- In an ultrasonic fogger, six 20 mm discs throw up small fountains. The mist should go up the chimney above them; the splashes should not.
- Datum: top of a central post, 8 mm across, with a pilot hole for a 3.5 mm tapping screw.
- The discs' centres lie on a circle of radius 29 round the post. The liquid's surface is about 36 mm below the datum.
- The chimney's mouth is 72 mm across and 14 mm above the datum. A round hood, 105 mm inside, surrounds everything.
- Leave the air at least 2,000 mm² on its way past.
- Always wet with peroxide or hypochlorous disinfectant.
- 500 a year, one to a fogger.

A flat disc on the post is enough, so its diameter is the only real choice. The fountains start as far out as 29 + 10 = 39 mm. At 84 mm across, the baffle covers them by 3 mm and the chimney's mouth by 6, so no drop has a straight way up.

Then the air: the ring between baffle and hood is about 3,100 mm². Above a 2 mm disc, 12 mm remain under the chimney, which makes π × 72 × 12 = 2,700 mm² round its mouth. Both are over the 2,000 asked.

PP stands these disinfectants and needs no coating. The disc is laser-cut from 2 mm sheet; a mould for a plain round would never pay. One 4 mm hole in the middle clears the screw, and either face may lie up.

CAD program (build123d, mm):

```python
"""Splash baffle."""

import math
from build123d import *

BAFFLE_D = 84
BAFFLE_T = 2


def outline(points, radii=None):
    """A face through the corners, each rounded by its radius."""
    face = Face(Wire.make_polygon([Vector(*p) for p in points]))
    for point, radius in zip(points, radii or ()):
        if radius:
            face = face.fillet_2d(radius, [min(face.vertices(), key=lambda v: math.dist((v.X, v.Y), point))])
    return face


def turned(profile, at=((0, 0),), plane=Plane.XY, mode=Mode.ADD):
    """Revolves a profile of (radius, level) at each place."""
    solid = Solid.revolve(Plane.XZ * outline(profile), 360, Axis.Z)
    add([plane * (Pos(u, v) * solid) for u, v in at], mode=mode)


def sleeve(outside, inside, span, plane=Plane.XY):
    turned([(inside / 2, span[0]), (outside / 2, span[0]), (outside / 2, span[1]), (inside / 2, span[1])], plane=plane)


with BuildPart() as baffle:
    sleeve(BAFFLE_D, 4, (0, BAFFLE_T))

result = baffle.part
```
